Coolant must not creep under the connector box on a servo motor, whose foot is bolted down to a milled pad. From the middle of the box, the foot reaches 26.5 mm forward, 24.5 mm back and 45 mm to each side, is only 3 mm thick, and has four M4 screws 21 mm forward and 20.2 mm back, 41 mm to each side; wires rise through an area from 12 mm forward to 10 mm back. The openings in the pad reach 21.5 mm forward and 16.5 mm back, and earth lugs screwed to the pad reach 39 mm to each side. The joint is opened for service, sees oil and coolant, and is made 1,500 times a year.

Four M4 screws on a thin foot can't press a wide sheet evenly, so the seal is a narrow frame. Its land under the foot is 4 mm wide along all four sides, and it widens only into ears round the screws, where the window's edge stays 5.5 mm from each screw's centre. The wires pass well inside the window. Its edge clears the pad's openings by 1 mm in front and 4 mm behind, and the earth lugs by 2 mm.

NBR stands oil and coolant. The sheet is 1 mm thick and is meant to close to about 0.85 mm. A flat shape with plain 4.5 mm holes needs only a steel-rule die, which is cheap enough for 1,500 a year. The 2 mm corner radii suit the bent rule.

CAD program (CadQuery, mm):

```python
"""Box gasket."""

import cadquery as cq

clearance = {3: 3.4, 4: 4.5, 5: 5.5}
box_width = 90
foot_front = -26.5
foot_rear = 24.5
foot_r = 2
foot_screws = [(x, y) for x in (-21, 20.2) for y in (-41, 41)]  # from the middle of the box: x rearward, y sideways
gasket_thickness = 1
gasket_land, gasket_ear = 4, 5.5  # narrow, so that four M4 screws squeeze it


def mirrored(corners):
    """Corners above the X axis, from the greatest x to the least, completed below it."""
    return [(x, -y) for x, y in corners[::-1]] + corners


ear_front, ear_rear, ear_side = foot_screws[0][0] + gasket_ear, foot_screws[-1][0] - gasket_ear, foot_screws[-1][1] - gasket_ear
box_gasket_window = mirrored([
    (foot_rear - gasket_land, ear_side), (ear_rear, ear_side), (ear_rear, box_width / 2 - gasket_land),
    (ear_front, box_width / 2 - gasket_land), (ear_front, ear_side), (foot_front + gasket_land, ear_side)])

window = (
    cq.Workplane("XY")
    .polyline(box_gasket_window).close()
    .extrude(gasket_thickness)
    .edges("|Z").fillet(foot_r)
)

gasket = (
    cq.Workplane("XY")
    .moveTo((foot_front + foot_rear + 1) / 2, 0)
    .rect(foot_rear + 1 - foot_front, box_width + 1)
    .extrude(gasket_thickness)
    .edges("|Z").fillet(foot_r)
    .cut(window)
    .faces(">Z").workplane(origin=(0, 0, 0))
    .pushPoints(foot_screws)
    .hole(clearance[4])
)

result = gasket
```
